Please draw the mount for a binocular's front lens. Each telescope is set sharp at infinity by moving this lens 1 mm either way along its axis, from the front, before the window goes on. Afterwards it is locked with lacquer.

Datum is the front face of the lens cell, which is ABS. The cell has an M26 x 0.5 thread, 3.5 mm deep, then 1.1 mm of plain relief. The lens is a cemented doublet, 26 mm in diameter and 5 mm thick at the rim, bulging 1.3 mm in front and 0.4 mm behind. At mid-setting its rear rim stands 2.2 mm ahead of the datum. Light needs 24.2 mm of clear width at that rim, and 0.28 mm less for each millimetre behind it.

The barrel round it is bored to 29 mm, and 9 mm ahead of the datum is free at mid-setting. It must not glare. Quantity: 100,000 a year.

Setting by a fine thread is simple: one turn moves the lens 0.5 mm. The mount is a black ABS ring with a threaded neck and a wider cup for the lens.

The cup is 28.4 mm across and clears the barrel by 0.3 mm a side. Its seat leaves 0.06 mm round the lens for cement. It ends 1.3 mm past the lens's rim, level with the bulge, and has two notches for a key, 0.8 mm deep, which stop short of the glass.

The thread is 3.4 mm long. The cup's shoulder stands 1 mm off the cell at mid-setting, and at either end at least 2.4 mm of thread stays engaged. The bore narrows with the light, from 24 to 22.8 mm. That leaves only 0.65 mm of wall at the thread's relief, the weakest place.

Once the ring is in, the cup hides the thread, and the only way to it is the 0.3 mm gap to the barrel, 8.5 mm deep. Lacquer run in there could stick the cell, which slides in the barrel to focus. So a slow lacquer that doesn't attack ABS goes thinly on the ring's thread before it is screwed in; the lens is set while it is wet, and it locks the ring as it dries. The window goes on only when it is dry, so that no vapour is shut in to fog the glass.

The ring is moulded in a two-plate tool. The gate lies where the relief is turned, and the thread is cut in the same chucking.

The part in OpenSCAD (millimetres):

```openscad
// Objective ring. Carries the objective. It is screwed in or out until its side is sharp at infinity, while the lacquer on its thread is wet; that locks it as it dries.
//
// X runs forward along the optical axis. The datum, the cell's front face, is at x = 82.3, and the ring is drawn at mid-setting.

$fn = 96;

GLUE = 0.06;
BARREL_R = 16.7;
APERTURE_R = 12.5;
OBJECTIVE_R = 13;
OBJECTIVE_X = 84.5;
RING_THREAD_R = 13;  // M26 x 0.5; 1 each way sets infinity
RING_THREAD_X = 78.8;
RING_CUP_R = 14.2;
RING_CUP_X = 83.3;
RING_CUP_END = 90.8;
RELIEF = 1.1;
RELIEF_R = RING_THREAD_R - 0.35;
NOTCH_W = 1.2;
NOTCH_H = 0.8;
CELL_RIB_R = 11.4;
RING_BORE_R = 12;

// A round body about X from its half section, in [x, radius].
module revolved(points) {
    rotate([0, 90, 0])
        rotate_extrude()
            polygon([for (p = points) [p[1], p[0]]]);
}

// Two notches for a key, in the end face at x.
module notches(x) {
    translate([x, 0, 0])
        cube([2 * NOTCH_H, 2 * BARREL_R, NOTCH_W], center = true);
}

seat = OBJECTIVE_R + GLUE;

module ring() {
    revolved([
        [RING_THREAD_X, CELL_RIB_R],
        [RING_THREAD_X, RING_THREAD_R],
        [RING_CUP_X - RELIEF, RING_THREAD_R],
        [RING_CUP_X - RELIEF, RELIEF_R],
        [RING_CUP_X, RELIEF_R],
        [RING_CUP_X, RING_CUP_R],
        [RING_CUP_END, RING_CUP_R - 0.1],
        [RING_CUP_END, seat + 0.07],
        [OBJECTIVE_X, seat],
        [OBJECTIVE_X, APERTURE_R],
        [RING_CUP_X, RING_BORE_R],
    ]);
}

difference() {
    ring();
    notches(RING_CUP_END);
}
```
